- A robot's main pivot pin rests in two blocks. This hub is the bearing housing of the far one; the near block alone fixes the pin endways.
- Datum: the hub's middle plane, on the pin's axis.
- Two sealed ball bearings, 35 × 62 × 14 mm, nominally 9 to 23 mm from the middle on each side. The pin clamps their inner rings.
- The bearings must be able to shift 2 mm either way along the pin.
- Held by two steel lugs, each 6 mm thick, with 36.2 mm between them.
- A moving fork passes 37 mm from the middle.
- Load: about 10 kN across the pin at peak.
- Both blocks' bearing seats must be in line once everything is welded.
- Needed: 150 a year.

If both blocks held the pin endways, clamping it would load the bearings against each other. In this hub the outer rings therefore slide. The seats are bored to 62.02 mm, a close sliding fit, and their shoulders lie 7 mm from the middle, 2 mm behind the bearings' nominal place. Outwards the seats run on to the hub's ends, 5 mm past the bearings.

The hub is turned from S355 tube, which welds well to the lugs. It is 78 mm outside, with 8 mm of wall round the bearings and a 56 mm neck between them.

Its length is 56 mm. Each end stands 3.9 mm outside its lug, enough for a weld, and stays 9 mm clear of the fork.

The seats are finished after welding, in line with those of the near block. Their mouths have 1 mm chamfers to lead the bearings in.

CAD program (CadQuery, mm):

```python
"""Floating hub."""

import cadquery as cq

FORK_IN = 60
FORK_T = 15
FORK_OUT = FORK_IN + FORK_T
FORK_CUT = 1.5
CUT_IN, CUT_OUT = FORK_IN + FORK_CUT, FORK_OUT - FORK_CUT
FIT = 0.02
HUB_BORE = 54
HUB_SHOULDER = 28
TAPER = (35, 62, 18)
BALL = (35, 62, 14)
SHIM_T = 1  # a pack of 0.2 to 1.8 mm behind each spacer, made up to the measured fork in steps of 0.1
STACK_PLAY = 0.05
SPACER_L = CUT_IN - HUB_SHOULDER - TAPER[2] - SHIM_T - STACK_PLAY
ROD_Y, OUTER_D, OUTER_L = 112, 78, 56
OUTER_SHOULDER = ROD_Y - CUT_OUT - STACK_PLAY - SPACER_L - SHIM_T - BALL[2]
OUTER_FLOAT = 2  # the near block locates the pivot pin; in the far one the bearings slide so far each way


def twin_seat(outside, length, seat, shoulder, neck):
    """A hub with a bearing seat at each end."""
    depth = length / 2 - shoulder
    return (
        cq.Workplane("XY")
        .cylinder(length, outside / 2)
        .faces(">Z").workplane().cboreHole(neck, seat, depth)
        .faces("<Z").workplane().hole(seat, depth)
        .faces("<Z or >Z").edges().chamfer(1)
    )


result = twin_seat(OUTER_D, OUTER_L, BALL[1] + FIT, OUTER_SHOULDER - OUTER_FLOAT, HUB_BORE + 2)
```
